Forty aircraft a year each carry two battery packs in the nose. They need a support that bears their weight and keeps them from sliding.

- Datum: midway between the packs, at their underside.
- Each pack is 112 mm wide, 285 mm long and 134 mm high, and weighs 10 kg. Its edges are rounded by 4 mm. There is a 14 mm gap between the packs.
- Two plywood frames cross below, 87.5 mm ahead of the datum and 72.5 mm behind it. They are 238 mm wide, and their tops lie 2.1 mm down. The support will be bonded to them.
- Two upright posts, 10 mm thick, stand in the middle of the gap, 119.5 mm ahead and 112.5 mm behind. Each is held from below by an M5 screw, and together they carry a tray that presses the packs down.
- Load: 3.8 g downwards, with a factor of 1.5, so 1.1 kN. Landings also push the packs forward.
- The packs are lifted in and out from above.

A shallow tray does almost all of this in one piece. It is cut from 2 mm 5052-H32 by laser and folded; this alloy takes the tight 2 mm inside bends.

The long sides turn up 26 mm, 0.5 mm clear of the packs. They stop the packs from sliding outward; inward, the posts stop them within 2 mm. The sides also stiffen the sheet along its length, where it spans 160 mm between the frames and overhangs them at both ends. The packs bear on the whole sheet, so 1.1 kN is well spread.

Fore and aft, four tabs do the same job, two at each end. Each is 80 mm wide and stands against the middle of a pack, again with 0.5 mm of play. They stop short of the corners, so no two bends meet and nothing has to be welded. The packs' rounded edges sit over the bend radii.

Two 5.5 mm holes on the centreline take the posts' M5 screws.

The model, in FreeCAD:

```python
"""Battery floor. The nose points to -y, and the brief's datum lies at (0, -812.5, -78)."""

import math

import FreeCAD as App
import Part
from FreeCAD import Vector

SIDES = (1, -1)
CLEAR = {3: 3.4, 4: 4.5, 5: 5.5, 6: 6.6, 8: 9}
SHEET = 2
PACK_X, PACK_Y, PACK_Z = (7, 119), (-955, -670), (-78, 56)
BATTERY_POST_YS = (-932, -700)
FLOOR_SIDE = 26
FLOOR_R = 2
FLOOR_TABS = (20, 100)


def bent_angle(height, thickness, radius, length):
    """An L with its outer corner at the origin, and legs along x and z, centred along y.
    The leg along x ends where the bend does."""
    bend = radius + thickness
    y = -length / 2

    def point(x, z):
        return Vector(x, y, z)

    outer_mid = bend - bend * math.sqrt(0.5)
    inner_mid = bend - radius * math.sqrt(0.5)
    outer = Part.Arc(point(bend, 0), point(outer_mid, outer_mid), point(0, bend)).toShape()
    wall = Part.makePolygon([point(0, bend), point(0, height), point(thickness, height), point(thickness, bend)])
    inner = Part.Arc(point(thickness, bend), point(inner_mid, inner_mid), point(bend, thickness)).toShape()
    end = Part.LineSegment(point(bend, thickness), point(bend, 0)).toShape()
    profile = Part.Wire([outer] + wall.Edges + [inner, end])
    return Part.Face(profile).extrude(Vector(0, length, 0))


FLOOR_HALF, FLOOR_Y = PACK_X[1] + 0.5 + SHEET, (PACK_Y[0] + FLOOR_R - 0.5, PACK_Y[1] - FLOOR_R + 0.5)

bottom = PACK_Z[0] - SHEET
bend = FLOOR_R + SHEET
floor_length = FLOOR_Y[1] - FLOOR_Y[0]
floor_mid = (FLOOR_Y[0] + FLOOR_Y[1]) / 2

part = Part.makeBox(2 * (FLOOR_HALF - bend), floor_length, SHEET, Vector(bend - FLOOR_HALF, FLOOR_Y[0], bottom))

# Side walls, along the whole floor
walls = []
for hand, angle in zip(SIDES, (180, 0)):
    wall = bent_angle(FLOOR_SIDE, SHEET, FLOOR_R, floor_length)
    wall.Placement = App.Placement(Vector(hand * FLOOR_HALF, floor_mid, bottom), App.Rotation(Vector(0, 0, 1), angle))
    walls.append(wall)

# Two tabs at each end
tab_mid = (FLOOR_TABS[0] + FLOOR_TABS[1]) / 2
for y, end in zip(FLOOR_Y, SIDES):
    for hand in SIDES:
        tab = bent_angle(FLOOR_SIDE, SHEET, FLOOR_R, FLOOR_TABS[1] - FLOOR_TABS[0])
        tab.Placement = App.Placement(
            Vector(hand * tab_mid, y - end * bend, bottom), App.Rotation(Vector(0, 0, 1), end * 90)
        )
        walls.append(tab)

part = part.multiFuse(walls).removeSplitter()

for y in BATTERY_POST_YS:
    part = part.cut(Part.makeCylinder(CLEAR[5] / 2, SHEET + 2, Vector(0, y, bottom - 1)))

result = part
Part.show(result)
```
